On a fixed 2 mm steel pin, this gear takes the drive from a 10-tooth pinion and moves a rack 18.85 mm a turn, at a third of the pinion's speed. Measured forward from the rear seat face, the front seat is at 13.7 mm, the rack (module 0.6, datum line 3.21 mm from the pin) fills 0.1 to 7.5, and the driving pinion (module 0.5, shift 0.35, 9.95 mm away) fills 7.7 to 11.8; beyond 11.8 a neighbour leaves a radius of 3.7 mm. Both mates are glass-filled nylon. The rack loads it with 26 N every stroke and 100 N at a stall, in grease, and 300,000 are made a year.

Both mates are nylon, so I choose glass-filled polyester: stiff, and unlike what it runs on. Wheel, pinion and bore are moulded in one piece, which keeps them true to each other.

The travel per turn fixes the pinion at 10 teeth of module 0.6. The speed ratio fixes the wheel at 30 teeth of module 0.5. At a stall the torque is 100 x 3 = 300 mN m, which puts 300 / 7.5 = 40 N on the wheel's teeth, and friction adds up to a sixth. Polyester with glass is brittle at a notch, so every root on both toothings is one round arc.

The pinion's teeth are 7.4 mm long, and 1.4 mm of wall remains between their roots and the bore. The wheel is 3.7 mm wide at its rim but dished to a 1.6 mm web, for even cooling. The 4.8 mm hub clears the neighbour. A 0.5 mm well across its end hides the gate's vestige below the thrust face, and the whole length leaves 0.3 mm of end play.

The part in build123d (millimetres):

```python
"""Output gear."""

from math import acos, cos, pi, radians, sin, tan
from build123d import *

DRAFT = 0.5
FLOOR_R = 0.4
MOTOR_Y = 9.1
PRESSURE, DEDENDUM, ROOT_FILLET = 20, 1.25, 0.3
ADDENDUM = 1
PINION_TEETH = 10
WHEEL_TEETH = 30
SECOND_M = 0.5
RACK_M = 0.6
SHIFT = 0.35
PINION_THINNING, WHEEL_THINNING = 0.04, 0.15  # in modules; together they are the backlash
BORE_LEAD_IN = 0.3
BORE_PLAY = 0.08
OUTPUT_Y = (11.6, 13.6, 17.3, 25)
GEAR_WEB, COLLAR_L = 1.6, 0.3
OUTPUT_HUB = 4.8
HUB_WELL_W, HUB_WELL_DEEP = 1.4, 0.5  # a well across the hub's end keeps the gate's vestige under the thrust face
BIG_PIN = (2, 22)
STANDING = (Align.CENTER, Align.CENTER, Align.MIN)


def box_points(u0, u1, v0, v1):
    return [(u0, v0), (u1, v0), (u1, v1), (u0, v1)]


def outline(points, plane=Plane.XY, radius=0):
    """A polygon on a plane, facing as the plane does, with all its corners rounded."""
    winding = sum(u0 * v1 - u1 * v0 for (u0, v0), (u1, v1) in zip(points, points[1:] + points[:1]))
    with BuildSketch(plane) as sketch:
        Polygon(*(points if winding > 0 else points[::-1]), align=None)
        if radius:
            fillet(sketch.vertices(), radius)
    return sketch.sketch.face()


def teeth(module, count, shift, thinning, round_root=False):
    """An involute wheel with a tooth on +X. A round root is one arc from flank to flank."""
    angle = radians(PRESSURE)
    pitch_r = module * count / 2
    base_r, tip_r, root_r = pitch_r * cos(angle), pitch_r + module * (ADDENDUM + shift), pitch_r - module * (DEDENDUM - shift)
    involute = lambda a: tan(a) - a
    at_base = (pi / 2 + 2 * shift * tan(angle) - thinning) / count + involute(angle)
    half = lambda r: at_base - involute(acos(min(base_r / r, 1)))
    first = base_r if base_r - root_r > ROOT_FILLET * module else root_r
    middle = (first + tip_r) / 2
    with BuildSketch() as sketch:
        with BuildLine():
            for k in range(count):
                point = lambda r, side, tooth=k: (r * cos(2 * pi * tooth / count + side * half(r)), r * sin(2 * pi * tooth / count + side * half(r)))
                for side in (-1, 1):
                    ThreePointArc(point(first, side), point(middle, side), point(tip_r, side))
                    if root_r < first and not round_root:
                        Line(point(root_r, side), point(first, side))
                Line(point(tip_r, -1), point(tip_r, 1))
                if round_root:
                    ThreePointArc(point(first, 1), point(root_r, 0, k + 0.5), point(first, -1, k + 1))
                else:
                    Line(point(root_r, 1), point(root_r, -1, k + 1))
        make_face()
        if not round_root:
            fillet([v for v in sketch.vertices() if Vector(v).length < root_r + 0.001], ROOT_FILLET * module)
    face = sketch.sketch.face()
    return face if face.normal_at().Z > 0 else -face


levels = OUTPUT_Y
pin_d = BIG_PIN[0]
pinion_module = RACK_M
wheel = (SECOND_M, WHEEL_TEETH, -SHIFT, WHEEL_THINNING)
hub_d = OUTPUT_HUB
twist = 0
round_wheel_root = True
round_pinion_root = True

hub_top, wheel_top, wheel_bottom, _ = (levels[-1] - y for y in levels)
module, count, shift, _ = wheel
bore_r, web_top = (pin_d + BORE_PLAY) / 2, wheel_bottom + GEAR_WEB
bore = [(0, 0), (bore_r + 0.15, 0), (bore_r, BORE_LEAD_IN), (bore_r, hub_top - BORE_LEAD_IN), (bore_r + 0.1, hub_top), (0, hub_top)]
with BuildPart() as gear:
    Cylinder(pinion_module * (PINION_TEETH / 2 + SHIFT - DEDENDUM) - 0.05, COLLAR_L, align=STANDING)
    extrude(Pos(0, 0, COLLAR_L) * teeth(pinion_module, PINION_TEETH, SHIFT, PINION_THINNING, round_pinion_root), wheel_bottom - COLLAR_L)
    rim = teeth(*wheel, round_wheel_root)
    if twist:
        loft([Pos(0, 0, z) * Rot(0, 0, twist * (z - levels[-1] + MOTOR_Y)) * rim for z in (wheel_bottom, wheel_top)], ruled=True)
    else:
        extrude(Pos(0, 0, wheel_bottom) * rim, wheel_top - wheel_bottom)
    with BuildSketch(Plane.XY.offset(wheel_top)):
        Circle(module * (count / 2 + shift - DEDENDUM) - 1.1)
    extrude(amount=web_top - wheel_top, mode=Mode.SUBTRACT)
    with BuildSketch(Plane.XY.offset(web_top)):
        Circle(hub_d / 2)
    extrude(amount=hub_top - web_top, taper=DRAFT)
    fillet(gear.edges().filter_by_position(Axis.Z, web_top - 0.01, web_top + 0.01).filter_by(GeomType.CIRCLE), FLOOR_R)
    revolve(outline(bore, Plane.XZ), Axis.Z, mode=Mode.SUBTRACT)
    well = outline(box_points(0, hub_d / 2 + 0.1, -HUB_WELL_W / 2, HUB_WELL_W / 2), Plane.XY.offset(hub_top - HUB_WELL_DEEP))
    extrude(well, HUB_WELL_DEEP, taper=-5, mode=Mode.SUBTRACT)

result = gear.part
```
